Needed: 600 a year of a captive stop that limits a clamping screw's travel both ways. Heights are above the housing's sole.

- The screw's axis lies at 14 mm, parallel to the sole. Its waist is 10 mm across with 0.5 mm corner radii, between two shoulders 14 mm across that strike the stop in turn.
- The seat is a slot square to the axis, 3.175 mm wide and open at the sole. Its roof is an arc of 31.5 mm radius, centred 10 mm below the sole.
- The screw's hole through the slot's walls is 16 mm on one side and 14.5 mm on the other.
- The stop goes in from the sole with the screw already in place. A flat base then closes the slot.
- Up to 14 kN along the screw, from either side.
- It must come out again for service, in a greasy housing.

Only the two flat faces work, so the stop is a plain plate, laser-cut from hardened spring steel strip and tumbled to take off the burrs. Strip 3.04 mm thick leaves 0.135 mm of play in the slot, enough to slip in by hand. The base keeps it there, so it needs no fastener.

For service, turn the sole upward and press one end of the plate in. It rocks on the waist, by the 0.5 mm of play there and the 0.7 mm at the slot's arc, whose centres lie 24 mm apart. The other end, 29 mm from the middle, rises by 29 × 1.2 / 24 = 1.45 mm, which leaves about 1 mm clear of the sole, as the whole plate sinks a little. Pliers or a magnet draw it out from there: grease that yields at 1 kPa holds its two faces of 765 mm² with 1.5 N, and its 18 g add 0.2 N.

An 11 mm notch, open at the top, lets the plate rise astride the waist. It clears the waist by 0.5 mm a side, which keeps its edge off the corner radii. The notch's round end is centred on the screw's axis, so the shoulders bear below and on both sides, over about 38 mm²: 14,000 / 38 = 370 MPa, which calls for hardened strip.

The outline follows the slot's arc at 30.8 mm radius, 0.7 mm short of the roof, and is 58 mm wide at the sole. That spreads the plate well beyond the screw's hole on both walls. It is symmetrical, so it fits either way round.

The model, in OpenSCAD:

```openscad
// Stop plate. Stands on its edge at y = 0, astride the screw's waist.

$fn = 192;

AXIS_Z = 14;  // the screw's axis, above the sole
SAW_R = 31.5;
SAW_DEPTH = 21.5;
WAIST_D = 10;
ROOT_R = 0.5;  // in the corners of the screw's waist
PLATE_T = 3.04;
PLATE_R = SAW_R - 0.7;
NOTCH_W = WAIST_D + 2 * ROOT_R;

module notch() {
    hull()
        for (y = [AXIS_Z, PLATE_R])
            translate([0, y]) circle(d = NOTCH_W);
}

module plate() {
    linear_extrude(PLATE_T)
        difference() {
            intersection() {
                translate([0, SAW_DEPTH - SAW_R]) circle(PLATE_R);
                translate([-PLATE_R, 0]) square([2 * PLATE_R, PLATE_R]);
            }
            notch();
        }
}

plate();
```
